This seal keeps rain and dust out of a field robot's screen housing, to IP65. The housing has a rebate of 258 × 128 mm with 10 mm corner radii, 2.75 mm deep. Level with the rebate's floor lies a glass panel of 251.4 × 121.4 mm, in a pocket of 252 × 122 mm. A flat metal frame closes down onto the housing's rim with six M4 screws; its window is 228 × 106 mm, and the seal should not show in it. The frame is removed for service. 100 robots are built a year, with one seal each.

Water can enter between frame and glass, or through the narrow gap round the glass. One flat ring that lies on both the glass and the rebate's floor closes both paths.

I use closed-cell EPDM foam, 4 mm thick. The frame stops on the housing's rim, so the rebate sets the squeeze: from 4 to 2.75 mm, or 31%, however hard the screws are tightened.

The ring is 257.4 × 127.4 mm outside, which drops into the rebate with 0.3 mm to spare on each side. Its opening is 238 × 108 mm. The band is thus nearly 10 mm wide, with 6.7 mm on the glass and the rest on the gap and the housing. The opening's edge stays hidden behind the frame, by 5 mm at the sides and 1 mm at top and bottom.

It is laser-cut from sheet, which needs no die for 100 a year.

The model, in CadQuery:

```python
"""Case gasket."""

import cadquery as cq

CASE = (276, 146, 36)
CASE_WALL = 12
SEAL_T = 4
CASE_POCKET = (CASE[0] - 2 * CASE_WALL, CASE[1] - 2 * CASE_WALL, 7)
CASE_REBATE = (CASE_POCKET[0] + 6, CASE_POCKET[1] + 6, CASE_POCKET[2] + 3)


def gasket(w, h, r, band):
    ring = cq.Workplane("XY").rect(w - 0.6, h - 0.6).extrude(SEAL_T).edges("|Z").fillet(r)
    opening = (
        cq.Workplane("XY")
        .rect(w - 2 * band, h - 2 * band)
        .extrude(SEAL_T)
        .edges("|Z")
        .fillet(max(r - band, 2))
    )
    return ring.cut(opening)


result = gasket(*CASE_REBATE, 10)
```
